- What it does: it is the face with which a pipe gripper touches the pipe. Two jaws hold the pipe from below and a presser from above, each with one such pad.
- Datum: the middle of its steel backing plate, 90 × 46. Two countersunk screws, heads 13.4 across, sit flush in the plate 30 either side of the middle, along its length. They must be reachable with the pad in place.
- Pipes of 114 to 406 mm touch the presser's pad lengthwise, along its middle, and a jaw's pad along a line across the 46, up to 28 from the middle.
- Force on that line: up to 5.5 kN.
- The three pads press with 12 kN in all, and must stop a pipe sliding lengthwise under 1.8 kN. The pipe may be oily and must not be scratched.
- A wearing part: 120 a year.

The pad needs friction of 1.8 / 12 = 0.15 on oily steel, and must not mark the pipe. Nitrile rubber withstands oil. At 90 Shore A it is hard enough for a line load of 5.5 kN. For 120 pads a year a mould isn't worth making, so they are laser-cut from 10 mm sheet, grooved by the same laser in several passes, and bonded to their backs.

The outline follows the plate, 90 × 46. On the jaws the contact line wanders 28 mm from the middle, which leaves 17 mm of rubber beyond it.

Two 14 mm holes, 60 apart, let a key and the 13.4 heads through, so pad and plate come off together. The heads lie 10 mm below the surface, clear of the pipe. The price is that on the jaws the largest and smallest pipes bear across a hole, where hole and grooves leave at least 29 of the 46 mm, and on the presser every pipe bears across both holes, where 56 of the 90 mm remains. Wear will show there first.

Smooth rubber on oily steel gives friction of only about 0.1, so three smooth pads would stop 0.1 × 12 = 1.2 kN of the 1.8, and the pipe could slide out lengthwise. So the face has grooves 1.5 wide, 2 deep and 10 apart, both along and across, to let the oil out. None runs along the middle, where the presser's pipe bears; on the jaws, a pipe that lies along a groove rests on both its edges.

The treaded soles of safety shoes marked SRB must reach 0.18 when flat on steel wet with glycerine, and at that the pads would stop 0.18 × 12 = 2.2 kN. But soles are softer and pressed less, so a pull of 1.8 kN on an oiled pipe must still prove the grip before the first lift. A pad must be changed before its grooves are worn away, as it then holds no better than a smooth one.

The model, in FreeCAD:

```python
"""Jaw pad. Rubber of 90 Shore A, bonded to its steel back; the screws' heads lie under its whole thickness. The presser wears one too."""

import FreeCAD as App
import Part
from FreeCAD import Vector

PAD = (90, 46, 10)
PAD_SCREWS = 60
PAD_HOLE = 14
GROOVE_W, GROOVE_DEPTH, GROOVE_PITCH = 1.5, 2, 10  # they let the oil out from under a pipe
GROOVES = (8, 4)  # across and along; an even number along, so that none lies lengthwise under the presser's pipe


def grid(dx, dy, nx=2, ny=2, at=(0, 0)):
    return [(at[0] + (i - (nx - 1) / 2) * dx, at[1] + (j - (ny - 1) / 2) * dy) for i in range(nx) for j in range(ny)]


PAD_HOLES = grid(PAD_SCREWS, 0, ny=1)

pad = Part.makeBox(*PAD, Vector(-PAD[0] / 2, -PAD[1] / 2, 0))
pad = pad.cut([Part.makeCylinder(PAD_HOLE / 2, PAD[2], Vector(x, y, 0)) for x, y in PAD_HOLES])

floor = PAD[2] - GROOVE_DEPTH
across = [
    Part.makeBox(GROOVE_W, PAD[1], GROOVE_DEPTH, Vector(x - GROOVE_W / 2, -PAD[1] / 2, floor))
    for x, y in grid(GROOVE_PITCH, 0, GROOVES[0], 1)
]
along = [
    Part.makeBox(PAD[0], GROOVE_W, GROOVE_DEPTH, Vector(-PAD[0] / 2, y - GROOVE_W / 2, floor))
    for x, y in grid(0, GROOVE_PITCH, 1, GROOVES[1])
]
pad = pad.cut(across).cut(along).removeSplitter()

result = pad
Part.show(result)
```
